A holding brake clamps this disc between two flat steel faces to stop a servo motor's shaft from turning. It must hold at least 0.64 N m with a friction as low as 0.3.

Datum: shaft axis. The springs clamp with 96 N in all. One face belongs to an armature with a 26 mm bore, the other to a fixed plate with a 37 mm bore. Both are 68 mm across. Released, the faces stand 3.7 mm apart, and the disc must then have 0.2 mm of free play in all. Three 6 mm spacers stand at radius 30.75.

The disc slides on a steel hub with twelve splines: root 22.4 mm, tip 24.4 mm, teeth 3 mm wide. At assembly it is dropped on by hand, over a 22 mm bearing. It runs free at up to 5000 rpm, dry. Quantity: 20,000 a year.

With the clamping force given, torque comes from radius. The spacers leave 27.75 mm, so the disc is 54 mm across. It rubs only on a band from 47 mm outward; inside that, both faces are relieved by 0.3 mm. The mean radius is 25.3 mm, and 2 × 96 N × 25.3 mm × 0.3 gives 1.46 N m. Rubbing right in to the plate's 37 mm bore would drop the mean radius to about 23 mm. Pressure on the band is 96 N / 555 mm² = 0.17 MPa.

Thickness is 3.7 − 0.2 = 3.5 mm. The phenolic friction compound is pressed hot in a closed mould, splines included, and then faced, because the free play hangs on that size.

The splines have 0.12 mm of play all round at one end; the mould's draft of 0.6° narrows it to 0.09 mm at the other, and the disc still slides. Its bore of 22.6 mm passes the bearing. Lead-ins of 0.4 mm on both ends of the teeth help it find the hub.

The model, in CadQuery:

```python
"""Friction disc. It rubs on its outer band only."""

import cadquery as cq

LEAD_IN = 0.4
DISC_T = 3.5
DISC_D = 54
DISC_BAND_IN, DISC_RELIEF = 47, 0.3
SPLINES = 12
SPLINE_ROOT = 22.4
SPLINE_TIP = 24.4
SPLINE_W = 3
SPLINE_PLAY = 0.12
DRAFT = 0.6


def bore_cut(path):
    """A cut revolved about z: all that lies between the axis and that outline."""
    return (
        cq.Workplane("XZ")
        .polyline([(0, path[0][1]), *path, (0, path[-1][1])])
        .close()
        .revolve(360, (0, 0), (0, 1))
    )


def spline(height, play=0.0, taper=0.0):
    tooth = (
        cq.Workplane("XY")
        .sketch()
        .rect(SPLINE_TIP - SPLINE_ROOT + 2 * play, SPLINE_W + 2 * play)
        .vertices()
        .fillet(0.5 + play)
        .finalize()
        .extrude(height, taper=taper)
        .val()
    )
    teeth = (
        cq.Workplane("XY")
        .polarArray(SPLINE_ROOT / 2, 0, 360, SPLINES)
        .eachpoint(lambda loc: tooth.moved(loc))
    )
    return (
        cq.Workplane("XY")
        .circle(SPLINE_ROOT / 2 + play)
        .extrude(height, taper=taper)
        .union(teeth)
    )


disc = cq.Workplane("XY").circle(DISC_D / 2).extrude(DISC_T, taper=-DRAFT)
for z in (0, DISC_T - DISC_RELIEF):
    disc = disc.cut(
        cq.Workplane("XY", origin=(0, 0, z)).circle(DISC_BAND_IN / 2).extrude(DISC_RELIEF)
    )
disc = disc.cut(spline(DISC_T, SPLINE_PLAY, DRAFT))

bore = SPLINE_ROOT / 2 + SPLINE_PLAY
for face, way in ((DISC_RELIEF, 1), (DISC_T - DISC_RELIEF, -1)):  # lead-ins on the teeth
    disc = disc.cut(
        bore_cut([(bore + LEAD_IN, face), (bore - LEAD_IN, face + way * 2 * LEAD_IN)])
    )

result = disc
```
